Small parts that come off a toy are a choking hazard, and a kitten's nose is among the smallest that a child can pick at. Design the nose for an ABS face shell.

- Seat in the face: a round recess 4.7 mm across and 1.0 mm deep at its centre, measured from the skin. The skin slopes by 20° there, so the recess is 0.1 mm deep on the brow's side and 1.8 mm on the chin's.
- Behind the recess: 2.2 mm of plastic with a 2.5 mm hole through its centre. A slot 1.1 mm wide runs from the hole toward the chin, as far as the recess's edge.
- The back of the face is open for tools until the head is closed.
- Visible shape: a round button standing 2 to 3 mm off the skin, with no sharp edge and no moulding mark.
- Pull: 50 N straight out, without loosening.
- Quantity: 100,000 a year.

Glue in a seat this small would depend on each operator's dose, so the nose is held by shape. It is moulded in ABS, with a peg that is softened and flattened behind the face.

The button is 4.6 mm across and 3.5 mm high, so it stands 2.5 mm proud of the skin. Its front edge is rounded by 2.15 mm, almost to a dome.

The 2.38 mm peg passes through the 2.2 mm of plastic and ends in a staked head, 4 mm across and 0.8 mm thick. At 50 N the peg carries 50/4.4 = 11 MPa. The head shears on π × 2.38 × 0.8 = 6 mm², 8 MPa.

A fin 1 mm wide lies in the slot. It carries the mould's gate through to the inside of the face, so the button has no gate mark, and it stops the nose from turning.

The model, in build123d:

```python
"""Nose, as staked in the face; nose_blank() without a tip gives it as moulded.

z = 0 is the recess's floor, 1.0 mm below the skin at its centre; z points out of the face, and x toward the chin.
"""

import math
from build123d import *

PLAY = 0.12  # between moulded pieces that slip or turn in each other
PEG_D = 2.5
NOSE_D = 4.6
NOSE_GRIP = 2.2
STAKE = (4, 0.8)
NOSE_FIN = 1.0  # on its peg, toward the chin; it carries the gate through a slot, into the head


def cone(start, way, d, long, draft=0.0):
    """A round boss or hole from start along way; it widens by draft."""
    plane, end = Plane(start, z_dir=way), d / 2 + long * math.tan(math.radians(draft))
    return Solid.make_cone(d / 2, end, long, plane) if draft else Solid.make_cylinder(d / 2, long, plane)


Z = Vector(0, 0, 1)


def nose_fin(play=0.0):
    with BuildPart() as fin:
        Box(NOSE_D, NOSE_FIN + play, NOSE_GRIP + play, align=(Align.MIN, Align.CENTER, Align.MAX))
        Cylinder((NOSE_D + play) / 2, 8, mode=Mode.INTERSECT)
    return fin.part


def nose_blank(tip=None):
    """The nose as moulded; its peg stands out inside the face, to be staked."""
    tip, r = tip or -NOSE_GRIP - STAKE[1] * (STAKE[0] / (PEG_D - PLAY)) ** 2, (PEG_D - PLAY) / 2
    with BuildPart() as nose:
        with BuildSketch(Plane.XZ) as profile:
            Polygon((0, tip), (r, tip), (r, 0), (NOSE_D / 2, 0), (NOSE_D / 2, 3.5), (0, 3.5), align=None)
            fillet(profile.vertices().group_by(Axis.Y)[-1].sort_by(Axis.X)[-1], NOSE_D / 2 - 0.15)
        revolve(axis=Axis.Z)
        add(nose_fin())
    return nose.part


with BuildPart() as nose:
    add(nose_blank(-NOSE_GRIP))
    add(cone((0, 0, -NOSE_GRIP), -Z, *STAKE))

result = nose.part
```
